This conductor takes 60 A from a busway contact to a switch contact on each outer pole of a plug. The two poles are mirror images. Datum is the M5 screw at the busway contact; measure along the box and outwards from its middle.

The pole's line is 15 mm further out. On it there is a second M5 screw, 49.5 mm along, and a spring contact centred at 75.5 mm, with a foot 34 long and 3 mm rivets 24 apart. Slots 14.2 mm wide in the insulators line the conductor up at the pole's end, and its seats allow 3 mm of thickness.

An earthed pan-head screw stands 33.5 mm along and 29 out. Its head is 9.5 across, rounded at 1.85 mm, and its top is 8.6 mm below the conductor's underside. Keep 12.7 mm of air to it. Current density 3.5 A/mm² or less; 3,000 a year.

A flat strap has no hand: turned over, it fits the other pole, so one piece serves both. It is laser-cut from 3 mm copper, 14 mm wide to suit the slots, and silver plated for its joints.

The tightest section is beside the second M5 hole, (14 - 5.5) x 3 = 25.5 mm², which carries 60 A at 2.4 A/mm².

The earthed screw decides where the strap steps outwards. Had it stepped before that screw, its edge would pass the head at about 9.4 mm. So it runs straight for 33.5 mm, steps 15 mm at 45 degrees, and reaches the pole's line at the second screw. With the corners rounded to 9 mm on the middle line, 13.1 mm of air remains.

It starts 9.5 mm before the first screw and ends with the spring contact's foot. Holes are 5.5 mm for the screws and 3.2 for the rivets.

CAD program (CadQuery, mm):

```python
"""Outer strap. Drawn about the pole's line: the screw at the busway contact is at x = -100.5, y = -15; along the box is -x, outwards is +y."""

import math

import cadquery as cq

STAB_W = 19
OUTER_X = -100.5
STRAP_Y = 41
POLE_PITCH = 56
COPPER, STRAP_W = 3, 14
AXIS_X = -214
JAW_AT = 38
JAW_RIVETS = 24
JAW_FEET = 34
LINE_SCREW_X = -150
BEND_R = 9  # on the middle line

start = OUTER_X
step = POLE_PITCH - STRAP_Y

jaw = AXIS_X + JAW_AT
knee = LINE_SCREW_X + 1  # keeps it clear of the earthed screw

half = STRAP_W / 2
miter = half * math.tan(math.radians(45 / 2))
x_stab = start + STAB_W / 2
x_jaw = jaw - JAW_FEET / 2

# corners of the two 45 degree bends
stab_inner = (knee + step + miter, -step + half)
stab_outer = (knee + step - miter, -step - half)
jaw_inner = (knee - miter, -half)
jaw_outer = (knee + miter, half)

strap = (
    cq.Workplane("XY")
    .polyline([
        (x_stab, -step - half),
        (x_stab, -step + half),
        stab_inner,
        jaw_outer,
        (x_jaw, half),
        (x_jaw, -half),
        jaw_inner,
        stab_outer,
    ])
    .close()
    .extrude(COPPER / 2, both=True)
)

for (x, y), radius in (
    (stab_inner, BEND_R - half),
    (jaw_inner, BEND_R - half),
    (stab_outer, BEND_R + half),
    (jaw_outer, BEND_R + half),
):
    strap = strap.edges(cq.selectors.NearestToPointSelector((x, y, 0))).fillet(radius)

strap = (
    strap.faces(">Z").workplane(origin=(0, 0, 0))
    .pushPoints([(start, -step), (LINE_SCREW_X, 0)])
    .hole(5.5)
    .faces(">Z").workplane(origin=(0, 0, 0))
    .pushPoints([(jaw - JAW_RIVETS / 2, 0), (jaw + JAW_RIVETS / 2, 0)])
    .hole(3.2)
)

result = strap
```
